Holds a glue valve on a robot's head. Datum: the valve's axis at the underside of its block; x across, y back, z up; mm.

- The block's back face is at y 14, 36 wide and 26 high. It has M3 threads at x ±11, z 7, and a 3 mm dowel hole and slot at x ±11, z 21.
- Above the block the valve is a cylinder 27 across, with a collar 28 across and 2 high at its foot.
- The tool plate's face is at y 40 and ends no lower than z 44. It has M4 threads at x ±8, z 82, and 3 mm dowels standing out at (-12, 87.5) and (12, 76.5).
- A syringe clamp sits from z 93 upward.
- The valve must come off without disturbing this part, and return to place.
- Load: 5 kg on the valve's axis.
- Surroundings: indoors, beside a camera. Volume: 300 a year.

The valve's screws have to be reached from behind, yet the tool plate is only 26 mm behind its block. I let a leg hang below the plate: its M3 screws at z 7 are then 37 mm under the plate's edge, open to a key.

The side view is an L, so the part is milled on its side from 6061, 30 mm wide. The leg is 8 mm thick. At the top a foot 18 mm high reaches back to the tool plate, with a 6 mm radius in the corner. The front face is flat but for one groove; it clears the valve's cylinder by 0.5 mm and is level with the collar's edge. A plain face would leave the collar no clearance: if it sits 0.1 mm off centre toward the leg, it stands 0.1 mm proud of the block's back face, and the block would no longer lie flat. So a groove 0.5 mm deep runs across the front face from z 25 to z 29, 1 mm past the collar above and below. A 4 mm cutter mills it from the front, and the leg keeps 7.5 mm there. At 91 mm tall, the mount stays 2 mm under the syringe clamp.

The load tips the foot about its lower edge: 49 × 40 / 9 = 218 N, shared by two M4 screws. A hole and a slot take the plate's dowels, and two dowels pressed into the leg locate the valve. Black anodising limits reflections.

CAD program (build123d, mm):

```python
"""Valve mount."""

from build123d import *

FRONT = (0, -1, 0)
BACK = (0, 1, 0)
CUT = Mode.SUBTRACT


def pm(half, about=0):
    return about - half, about + half


def grid(us, vs):
    return [(u, v) for u in us for v in vs]


CLEAR = {2: 2.4, 3: 3.4, 4: 4.5, 5: 5.5, 6: 6.6, 8: 9}
COUNTERBORE = {3: 6, 4: 8, 5: 10, 6: 11}
DOWEL_FLOAT = 1  # the second dowel of each pair enters a slot that is this much longer than wide
PIN_L = 8
MOUNT_DOWELS = [(-12, 87.5), (12, 76.5)]
BLOCK_DOWELS = grid(pm(11), [21])
PIN_SEAT = PIN_L / 2 + 0.5
VALVE_OUT = 40
MOUNT_W, MOUNT_LEG, MOUNT_H, MOUNT_BOLTS, MOUNT_SCREWS = 30, 8, 91, grid(pm(8), [82]), grid(pm(11), [7])
VALVE_BLOCK = (36, 28, 26)
GROOVE_DEEP, GROOVE_LOW, GROOVE_HIGH = 0.5, 25, 29  # room for the valve's collar, whose edge is level with the block's back face


def spots(way, level, points, frame=Location()):
    """Places on the face that looks along way; points are its two other coordinates, in the order x, y, z."""
    k = [abs(c) for c in way].index(1)
    return [frame * Location(Plane((*p[:k], level, *p[k:]), z_dir=way)) for p in points]


def contour(points, mode=Mode.ADD):
    """A closed outline in the sketch; a third number rounds that corner."""
    face = Face(Wire.make_polygon([p[:2] for p in points]))
    for u, v, radius in (p for p in points if len(p) == 3):
        face = face.fillet_2d(radius, [face.vertices().sort_by_distance((u, v, 0))[0]])
    add(face, mode=mode)


def both_sides(points):
    return points + [(-p[0], *p[1:]) for p in reversed(points)]


def drill(places, d, depth):
    with Locations(*places):
        Cylinder(d / 2, depth, align=(Align.CENTER, Align.CENTER, Align.MAX), mode=CUT)


def lead_in(places, d, size):
    with Locations(*places):
        Cone(d / 2, d / 2 + size, size, align=(Align.CENTER, Align.CENTER, Align.MAX), mode=CUT)


def seat(places, d, depth, lead=0.3):
    """A reamed or bored hole with its lead-in."""
    drill(places, d, depth)
    lead_in(places, d, lead)


def hole_and_slot(places, d, depth, lead=0.3):
    """Seats for a pair of dowels: a reamed hole, and a slot of that width which points at it and takes up the scatter of their distance."""
    first, second = places
    seat([first], d, depth, lead)
    mouth = Plane(second.position, x_dir=second.position - first.position, z_dir=second.z_axis.direction)
    with BuildSketch(mouth) as slot:
        SlotCenterToCenter(DOWEL_FLOAT, d)
    extrude(slot.sketch, amount=-depth, mode=CUT)
    lead_in([mouth.location * Pos(u, 0, 0) for u in pm(DOWEL_FLOAT / 2)], d, lead)
    with BuildSketch(Plane(mouth.origin, x_dir=mouth.y_dir, z_dir=mouth.x_dir)) as flanks:
        contour(both_sides([(d / 2, -lead), (d / 2 + lead, 0)]))
    extrude(flanks.sketch, amount=DOWEL_FLOAT / 2, both=True, mode=CUT)


def counterbore(places, m, depth, sunk):
    drill(places, CLEAR[m], depth)
    drill(places, COUNTERBORE[m], sunk)


face = VALVE_BLOCK[1] / 2
with BuildPart() as mount:
    with BuildSketch(Plane.YZ):
        contour([(face, 0), (face + MOUNT_LEG, 0), (face + MOUNT_LEG, MOUNT_H - 18, 6), (VALVE_OUT, MOUNT_H - 18), (VALVE_OUT, MOUNT_H), (face, MOUNT_H)])
        contour([(face, GROOVE_LOW), (face + GROOVE_DEEP, GROOVE_LOW), (face + GROOVE_DEEP, GROOVE_HIGH), (face, GROOVE_HIGH)], CUT)
    extrude(amount=MOUNT_W / 2, both=True)
    counterbore(spots(FRONT, face, MOUNT_BOLTS), 4, VALVE_OUT - face, 6.5)
    drill(spots(FRONT, face, MOUNT_SCREWS), CLEAR[3], MOUNT_LEG)
    seat(spots(FRONT, face, BLOCK_DOWELS), 3, MOUNT_LEG)
    hole_and_slot(spots(BACK, VALVE_OUT, MOUNT_DOWELS), 3, PIN_SEAT)

result = mount.part
```
